In the back of a serving robot's domed cover, this recess holds the main breaker, the power switch and the charging socket, so that nothing stands out to be knocked. Measured from the flat face of a steel bracket inside, the 3 mm cover's outer surface is 47 mm out at the middle, 35 mm at the top and 58 mm at the bottom of its opening, which is 122 mm wide and 50 mm high; the cover is round about an upright axis 148 mm behind that face. The breaker, with a 12 mm thread, sits in the middle and reaches 34 mm out, and the other two, with 16 mm threads, sit 31 mm to either side. The bracket has M4 threads 49 mm to either side and a window of 84 × 34 mm between them for the devices' bodies. Hands push and pull with about 40 N, drinks spilt on the trays above run down the cover, and 1,000 are needed a year.

The breaker reaches 34 mm out and the cover is 47 mm away at that height, so a floor laid straight on the bracket sinks everything. The screws at ±49 mm clamp it there, and the steel takes the hand forces round the window.

The shape is a cup with a 2.5 mm wall, about 117 × 45 mm outside at the floor. It widens outward by 1 degree, so that it leaves the mould.

Its lip follows the dome 0.3 mm away. At 130 × 58 mm it covers the edge of the opening by 4 mm all round, and hides the cut. The wall runs into the lip with a 1 mm radius underneath, for which the opening leaves room, and a 2.7 mm radius at the mouth, where fingers and plugs go in.

The lip alone doesn't keep spilt drink out: it creeps through the 0.3 mm gap at the top edge, and the cup's top falls inward by 1 degree, toward the live breaker. So once the pocket is screwed in, a 3 mm bead of neutral-cure silicone closes the lip's edge along the top and down both sides; the lower edge stays open as a drain. Whoever takes the pocket out cuts the bead, and lays a new one afterwards.

A double-curved lip on a deep cup is hard to bend or machine, but the tool is small, so I mould it in ABS. The holes are 12.2, 16.2 and 4.5 mm.

CAD program (CadQuery, mm):

```python
"""Service pocket.

The origin is on the robot's axis at ground level, with x to the rear and z up. The bracket's face is x = 148, and the breaker's axis lies at y = 0, z = 378. The bell is the domed cover.
"""

import math
import cadquery as cq

THIN_WALL = 2
MOULD_WALL = 2.5
SEAM = 0.3  # between lip and bell; once the pocket is screwed in, a silicone bead closes it along the top and both sides
BELL_TOP = 421
BELL = [(173, BELL_TOP, 4), (220, 332, 420), (238, 222, 0)]
POCKET_Z, POCKET_W, POCKET_H, POCKET_X, POCKET_LIP = 378, 120, 48, 148, 5
POCKET_SCREW_Y, POCKET_SWITCH_Y = 49, 31
POCKET_ROOT = 1
POCKET_MOUTH = 2.7
SWITCH_HOLE = 16.2
BREAKER_HOLE = 12.2
CLEAR = {2.5: 2.9, 3: 3.4, 4: 4.5, 5: 5.5, 6: 6.6, 8: 9}  # ISO 273 medium clearance holes
SIDES = (-1, 1)


def blended(plane, points):
    """A closed outline through (x, y, blend radius), from a first point without a blend."""
    outline = cq.Workplane(plane).moveTo(*points[0][:2])
    for before, here, after in zip(points, points[1:], points[2:] + points[:1]):
        corner = cq.Vector(*here[:2])
        if not here[2]:
            outline = outline.lineTo(corner.x, corner.y)
            continue
        back = (cq.Vector(*before[:2]) - corner).normalized()
        ahead = (cq.Vector(*after[:2]) - corner).normalized()
        reach = here[2] / math.tan(back.getAngle(ahead) / 2)
        start, end = corner + back * reach, corner + ahead * reach
        outline = outline.lineTo(start.x, start.y).tangentArcPoint((end.x, end.y), relative=False)
    return outline.close()


def inset_corners(points, inset):
    """The outline (x, y, blend) moved inward by inset; its blends stay concentric."""
    way = math.copysign(1, sum(a[0] * b[1] - b[0] * a[1] for a, b in zip(points, points[1:] + points[:1])))
    moved = []
    for before, here, after in zip(points[-1:] + points[:-1], points, points[1:] + points[:1]):
        a = (cq.Vector(*here[:2]) - cq.Vector(*before[:2])).normalized()
        b = (cq.Vector(*after[:2]) - cq.Vector(*here[:2])).normalized()
        at = cq.Vector(*here[:2]) + cq.Vector(-a.y - b.y, a.x + b.x) * (way * inset / (1 + a.dot(b)))
        moved.append((at.x, at.y, here[2] and here[2] - inset * math.copysign(1, way * a.cross(b).z)))
    return moved


def dish(profile, inset=0):
    """The solid of revolution under a shell's profile (radius, height, blend), less inset all round."""
    whole = inset_corners(profile + [(-r, z, blend) for r, z, blend in reversed(profile)], inset)
    half = whole[:len(profile)]
    outline = blended("YZ", [(0, half[0][1], 0), *half, (0, half[-1][1], 0)])
    return outline.revolve(360, (0, 0, 0), (0, 1, 0))


def bell_body(inset=0):
    return dish(BELL, inset)


def pocket_outline(grow=0):
    return (
        cq.Sketch()
        .rect(POCKET_W + 2 * grow, POCKET_H + 2 * grow)
        .vertices().fillet(10 + grow)
        .reset()
    )


def pocket_cup(inset=0):
    """The pocket's cup, opening to the rear with 1 degree of draft."""
    return (
        cq.Workplane("YZ", origin=(POCKET_X + inset, 0, POCKET_Z))
        .placeSketch(pocket_outline(-1.4 - inset))
        .extrude(70, taper=-1)
        .faces("<X").edges().fillet(1.2 + MOULD_WALL - inset)
    )


def pocket_creases(low, high):
    """Selects the edges in which the cup meets its lip, by their distance from the centres of the cup's corners."""
    def chosen(edge):
        middle = edge.positionAt(0.5)
        across = max(abs(middle.y) - (POCKET_W / 2 - 10), 0)
        up = max(abs(middle.z - POCKET_Z) - (POCKET_H / 2 - 10), 0)
        return edge.BoundingBox().xmin > POCKET_X + 17 and low < math.hypot(across, up) < high
    return chosen


POCKET_HOLES = [(0, BREAKER_HOLE), *[(s * POCKET_SWITCH_Y, SWITCH_HOLE) for s in SIDES], *[(s * POCKET_SCREW_Y, CLEAR[4]) for s in SIDES]]


def make_service_pocket():
    """Recess in the back of the bell for main breaker, power switch and charging socket."""
    pocket = (
        cq.Workplane("YZ", origin=(0, 0, POCKET_Z))
        .placeSketch(pocket_outline(POCKET_LIP))
        .extrude(400)
        .cut(bell_body(-SEAM))
        .union(pocket_cup())
        .intersect(bell_body(-SEAM - THIN_WALL))
        .cut(pocket_cup(MOULD_WALL))
    )
    pocket = pocket.edges().filter(pocket_creases(8, 10)).fillet(POCKET_ROOT)  # outside, under the lip
    pocket = pocket.edges().filter(pocket_creases(6, 8)).fillet(POCKET_MOUTH)  # inside, at the mouth
    for y, diameter in POCKET_HOLES:
        pocket = pocket.cut(
            cq.Workplane("YZ", origin=(POCKET_X - 1, y, POCKET_Z)).circle(diameter / 2).extrude(5)
        )
    return pocket


result = make_service_pocket()
```
